- The pivot bearing housing of a robot's rocking suspension arm.
- Datum: the inner pivot lug's face towards the arm, measuring outward along the pin. The outer lug's face is at 80 mm.
- The arm is a 12 mm steel plate between 9 and 21 mm, with a 36 mm bore.
- The drive tyre's middle is at 51 mm and the caster's at 15 mm. Both press the arm up.
- Pin 20 mm, carrying up to 3.3 kN; the arm rocks 2.7 degrees each way.
- Bushes: two flanged bronze ones, 24 mm outside, 20 mm long with a 2 mm flange of 28 mm diameter.
- 120 pieces a year.

Tyre and caster push at different distances along the pin, so a short hub on the arm would be levered over. This one is 75 mm long and runs from 2.5 to 77.5 mm, so both forces fall between the middles of its two bushes. With the bush flanges it fills 79 of the 80 mm between the lugs.

It is turned from S235 bar, which welds well to the arm. The first 18.5 mm are 35.95 mm in diameter and slip into the arm's bore. The step to 42 mm then rests on the arm's outer face and sets the position for welding. A straight bore, finished to 24 mm, takes a bush at each end and leaves a wall of 9 mm on the large diameter. Chamfers of 0.6 mm lead the bushes in.

The weld runs round the inner bush's seat and draws the bore in there, and a hub turned to 24 mm at once would have no metal left to true it. So the bore is turned to 23.5 mm first, and bored to 24 mm H7 from end to end in one setting after welding. That takes 0.25 mm off each side, so the bore's chamfers are turned to 0.85 mm to leave 0.6 mm.

CAD program (FreeCAD, mm):

```python
"""Arm hub. Its inner end is z = 0, 2.5 mm outward of the inner lug's face, and z points outward.

ARM_X and ARM_HUB_X count from the robot's middle, where that face is at 229."""

import FreeCAD as App
import Part
from FreeCAD import Vector

ARM_X = 238
ARM_T = 12
ARM_HUB_X, ARM_HUB_L, ARM_HUB_D, ARM_HUB_SEAT = 231.5, 75, 42, 36
ARM_BUSH = (24, 20, 28, 2)  # outside, length, flange, flange thickness
BORE_STOCK = 0.5  # left in the bore's diameter; bored out to 24 H7 after welding


def rims(part, d, *heights):
    """The round edges of one diameter at these heights."""
    rounds = [e for e in part.Edges if isinstance(e.Curve, Part.Circle)]
    return [e for e in rounds if abs(2 * e.Curve.Radius - d) < 1e-3 and any(abs(e.Curve.Center.z - z) < 1e-3 for z in heights)]


shoulder, seat = ARM_X + ARM_T - ARM_HUB_X, ARM_HUB_SEAT - 0.05
bore = ARM_BUSH[0] - BORE_STOCK
hub = Part.makeCylinder(seat / 2, shoulder)
hub = hub.fuse(Part.makeCylinder(ARM_HUB_D / 2, ARM_HUB_L - shoulder, Vector(0, 0, shoulder)))
hub = hub.cut(Part.makeCylinder(bore / 2, ARM_HUB_L + 2, Vector(0, 0, -1))).removeSplitter()
hub = hub.makeChamfer(0.6, rims(hub, seat, 0) + rims(hub, ARM_HUB_D, ARM_HUB_L))
hub = hub.makeChamfer(0.6 + BORE_STOCK / 2, rims(hub, bore, 0, ARM_HUB_L))  # boring leaves 0.6

result = hub
Part.show(result)
```
